The lower shell closes the underside and flanks of a wall-washing drone's body. Datum: body centre, at the height of the arm axes; front is −y.

- A flat centre plate rests on its floor, underside at z −25.5.
- A foam-sealed canopy meets its rim at z 24.5; rim plan about 410 × 450 mm.
- Six 38 mm arm tubes leave at z 0, every 60° from +x, in grommets for 42 mm holes. Faces stand 205 mm out at the sides, 242.5 mm on the diagonals.
- The same grommet holds a battery socket in the rear wall, y 218.
- A 12 mm camera lens looks forward at y −206, z −15.5. Two antenna leads enter above it at x ±12.
- Screws through the floor: landing gear, M5, at (±128, ±114); radar beneath, M3, at (±28, −193), with its lead at (19, −193); battery socket, M3, at (±24, 198). The plate also has M3 threads at (±64, 0).
- The plate carries arm and gear loads; the shell sees spray, sun and the screws' squeeze.
- 200 a year. Tool money is short.

The shell carries no flight load, so it can be a thin moulding. ASA stands sun and water. Walls and floor are 2 mm, with 1.5° of draft over the 52 mm height so that it leaves the tool straight.

Eight openings face sideways: six arms, battery socket and lens. Moulding them would need eight slides, too much tooling for 200 a year. They are cut afterwards in a jig. The floor holes and the two lead holes lie along the tool's opening direction and are moulded.

The nose has a recess 80 mm wide, open below and roofed at z −7. The lens looks out of its rear wall, and the antenna leads enter through its roof, out of falling water.

The 42 mm holes leave only 3.5 mm of wall under the rim. That is acceptable because the tubes are held by the frame inside and touch the shell only through rubber. The gear screws clamp the floor flat between flange and plate, so it is pressed and not bent.

CAD program (CadQuery, mm):

```python
"""Lower shell."""

import math
import cadquery as cq

ARM_Z = 565
WHEELBASE, SIDE_WHEELBASE = 1783, 1708
ARMS = (0, 60, 120, 180, 240, 300)
INNER_ARM, OUTER_ARM = 225, 424  # body face to joint face, joint face to rotor axis
CLEAR = {3: 3.4, 4: 4.5, 5: 5.5}
SIDE_FACE = SIDE_WHEELBASE / 2 - OUTER_ARM - INNER_ARM
DIAGONAL_FACE = WHEELBASE / 2 - OUTER_ARM - INNER_ARM
FACE_HALF, WAIST, NOSE_HALF, NOSE_Y = 30, 175, 81, 218
SHELL_WALL, SHELL_DRAFT = 2, 1.5
CLAMP_H = 22.5
LOWER_T = 3
UPPER_T = 2
FLOOR_Z = -CLAMP_H - LOWER_T
BELLY_Z = FLOOR_Z - SHELL_WALL
RIM_Z = CLAMP_H + UPPER_T
GROMMET_HOLE = 42
RECESS_HALF, RECESS_Y, RECESS_Z = 40, -206, -7
COAX_HOLES, COAX_HOLE = [(-12, -211), (12, -211)], 5  # passes an MMCX plug
LENS_Z, LENS_D = FLOOR_Z + 10, 12
RADAR_Y = -193
RADAR_SCREWS = 28
RADAR_LEAD = (19, -193)
RADAR_HOLE = 6.5
PLUG_Y = 198
PLUG_SCREWS = 24
SHELL_SCREWS = [(-64, 0), (64, 0)]
LEG_TOP = (128, 150, ARM_Z + BELLY_Z - 4)
GEAR_SCREW_Y = 36
GEAR_SCREWS = [(x * LEG_TOP[0], y * (LEG_TOP[1] - GEAR_SCREW_Y)) for x in (-1, 1) for y in (-1, 1)]


def rotor_radius(arm):
    return (WHEELBASE if arm % 180 else SIDE_WHEELBASE) / 2


def polar(r, angle):
    return r * math.cos(math.radians(angle)), r * math.sin(math.radians(angle))


def inset(points, d):
    """An anticlockwise polygon with every side moved inward by d."""
    out = []
    for a, b, c in zip(points[-1:] + points[:-1], points, points[1:] + points[:1]):
        m, n = (cq.Vector(p[1] - q[1], q[0] - p[0]).normalized() for p, q in ((a, b), (b, c)))
        shift = (m + n) * (d / (1 + m.dot(n)))
        out.append((b[0] + shift.x, b[1] + shift.y))
    return out


def outline(points, radius):
    return cq.Sketch().polygon(points + points[:1]).vertices().fillet(radius)


def body_outline(d=0, radius=3):
    """The body's plan, d inside its rim."""
    (x, y), (u, v) = polar(DIAGONAL_FACE, -60), polar(FACE_HALF, 30)
    quarter = [(NOSE_HALF, -NOSE_Y), (x - u, y - v), (x + u, y + v), (WAIST, -FACE_HALF), (SIDE_FACE, -FACE_HALF)]
    half = quarter + [(a, -b) for a, b in reversed(quarter)]
    return outline(inset(half + [(-a, -b) for a, b in half], d), radius)


def drafted(low, low_z, high, high_z):
    """The solid between two sketches at their heights."""
    return (
        cq.Workplane("XY")
        .placeSketch(low.moved(cq.Location((0, 0, low_z))), high.moved(cq.Location((0, 0, high_z))))
        .loft(ruled=True)
    )


RADAR_HOLES = [(-RADAR_SCREWS, RADAR_Y), (RADAR_SCREWS, RADAR_Y)]
PLUG_HOLES = [(-PLUG_SCREWS, PLUG_Y), (PLUG_SCREWS, PLUG_Y)]


def shell_form(w=0):
    """The lower shell as one solid, w inside its skin."""
    lean = math.tan(math.radians(SHELL_DRAFT))
    top, bottom = RIM_Z + w, BELLY_Z + w
    recess = [(-RECESS_HALF, -NOSE_Y - 20), (RECESS_HALF, -NOSE_Y - 20), (RECESS_HALF, RECESS_Y), (-RECESS_HALF, RECESS_Y)]
    body = drafted(body_outline(w + (RIM_Z - bottom) * lean), bottom, body_outline(w - w * lean), top)
    return body.cut(
        drafted(outline(inset(recess, -w - 1), 3 + w), BELLY_Z - 1, outline(inset(recess, -w), 2 + w), RECESS_Z + w)
    )


def shell_floor_holes():
    floor = cq.Workplane("XY", origin=(0, 0, BELLY_Z))
    return (
        floor.pushPoints(GEAR_SCREWS).circle(CLEAR[5] / 2).extrude(SHELL_WALL)
        .union(floor.pushPoints(RADAR_HOLES + PLUG_HOLES + SHELL_SCREWS).circle(CLEAR[3] / 2).extrude(SHELL_WALL))
        .union(floor.pushPoints([RADAR_LEAD]).circle(RADAR_HOLE / 2).extrude(SHELL_WALL))
    )


def shell_side_holes():
    """Direction, distance from the middle, height and diameter of each hole in the walls."""
    return [(a, rotor_radius(a) - OUTER_ARM - INNER_ARM, 0, GROMMET_HOLE) for a in ARMS] + [(90, NOSE_Y, 0, GROMMET_HOLE), (270, -RECESS_Y, LENS_Z, LENS_D + 0.2)]


def moulded_shell():
    coax = cq.Workplane("XY", origin=(0, 0, RECESS_Z)).pushPoints(COAX_HOLES).circle(COAX_HOLE / 2).extrude(SHELL_WALL)
    return shell_form().cut(shell_form(SHELL_WALL)).cut(shell_floor_holes()).cut(coax)


shell = moulded_shell()
for angle, r, z, d in shell_side_holes():
    hole = cq.Workplane("YZ", origin=(r - 1, 0, z)).circle(d / 2).extrude(4, both=True)
    shell = shell.cut(hole.rotate((0, 0, 0), (0, 0, 1), angle))

result = shell
```
